This is the upright of a laboratory stand. A clamp block slides on it to set the height of a drive, and laboratories will also put their own bossheads for 12 mm rod on it.

- Foot: it screws into an M10 x 1.5 hole through a 15 mm thick base plate that lies on the bench. Nothing may project below the plate.
- Block: 25 mm high, bored 12.1 mm, held by a knob's stud pressing on the rod. The drive's tip is 118 mm below the block's centre and must rise to 200 mm above the bench, with the block still fully on the post. The block goes on from the top.

Worst load is 6.4 N·m of bending at the foot. Splashes of water and ethanol are normal. 3,000 a year.

The height follows from the block. Its centre must reach 318 mm above the bench, so its top reaches 330.5 mm. A post standing 350 mm above the 15 mm plate ends at 365 mm, which leaves spare travel.

I use 12 mm bright bar in 304, which needs no coating for a knob to scratch. Only its ends are turned. The foot is 14 mm long, 1 mm less than the plate. A relief 7.8 mm in diameter and 3 mm wide lets the shoulder seat squarely. That neck is the weakest section: if it carried 6.4 N·m alone, the stress would be 6,400 / 46.6 = 137 MPa, which 304 bears.

To tighten it I broach a socket for a 5 mm key into the end of the foot, reached from under the plate. Spanner flats would have interrupted the round that the block slides on. The top has a 1 mm chamfer to lead the block on.

The model, in OpenSCAD:

```openscad
// Post. z = 0 is the shoulder, which sits on top of the plate, 15 mm above the bench; the foot points down.

$fn = 96;

ROD_D = 12;
ROD_CHAMFER = 1;
POST_L = 350;
POST_M = 10;  // M10 foot of a laboratory rod
POST_STUD = 14;
RELIEF = [7.8, 3];  // thread relief: diameter, width
SOCKET = 5.1;  // across flats, for the 5 mm key that tightens the post
SOCKET_DEPTH = 5;
SOCKET_DRILL = 5;
SOCKET_DRILLED = 7;
eps = 0.01;

module rod() {
    r = ROD_D / 2;
    c = ROD_CHAMFER;
    thread = POST_M / 2;
    neck = RELIEF[0] / 2;
    width = RELIEF[1];

    rotate_extrude()
        polygon([
            [0, -POST_STUD],
            [thread - c, -POST_STUD],
            [thread, c - POST_STUD],
            [thread, -width],
            [neck, -width],
            [neck, 0],
            [r, 0],
            [r, POST_L - c],
            [r - c, POST_L],
            [0, POST_L]
        ]);
}

module key_socket() {
    translate([0, 0, -eps]) {
        // hexagon, SOCKET across flats
        cylinder(r = SOCKET / 2 / cos(30), h = SOCKET_DEPTH + eps, $fn = 6);
        cylinder(d = SOCKET_DRILL, h = SOCKET_DRILLED + eps);
    }
}

difference() {
    rod();
    translate([0, 0, -POST_STUD]) key_socket();
}
```
